Twenty of these a year form the upper pair of rails that hold a stadium camera, and standard 15 mm rod accessories for the lens clamp onto them. From its rear end, each is gripped over the first 12 mm and crossed there by a 3 mm retaining pin at 6 mm; the camera's bridge clamps it from 107 to 123 mm, and accessories must reach the focus ring, which ends at 279 mm. A jerk puts up to 75 N on one rail at the bridge, outdoors.

The accessories fix the outside at 15 mm, so length and wall are left to choose. At 300 mm the rod passes the focus ring by 21 mm, room for an accessory's clamp.

Drawn 6061 tube with an 11 mm bore needs only sawing, one pin hole drilled in a jig, and anodising. It weighs about 66 g, where a solid rod would weigh 143 g, and the camera's drives have to turn every gram.

The 2 mm wall is enough. From the front of the rear grip to the middle of the bridge is 103 mm, so 75 N bends the rod with 7.7 N m. On 235 mm³ that is 33 MPa, and the bridge sinks by about 0.2 mm. The pin hole lies inside the grip, away from that bending, and goes through both walls so that the pin can pass right across.

The model, in CadQuery:

```python
"""Long rod."""

import cadquery as cq

ROD_D = 15
ROD_BORE = 11
LONG_ROD = 300
ROD_PIN_D = 3
CAGE_T = 12


def sleeve(outer, inner, length):
    return cq.Workplane("XY").circle(outer / 2).circle(inner / 2).extrude(length)


def rod_pin(along):
    """Across a rod, so far from its rear end."""
    return (
        cq.Workplane("XZ", origin=(0, 0, along))
        .circle(ROD_PIN_D / 2)
        .extrude(ROD_D, both=True)
    )


length = LONG_ROD

result = sleeve(ROD_D, ROD_BORE, length).cut(rod_pin(CAGE_T / 2))
```
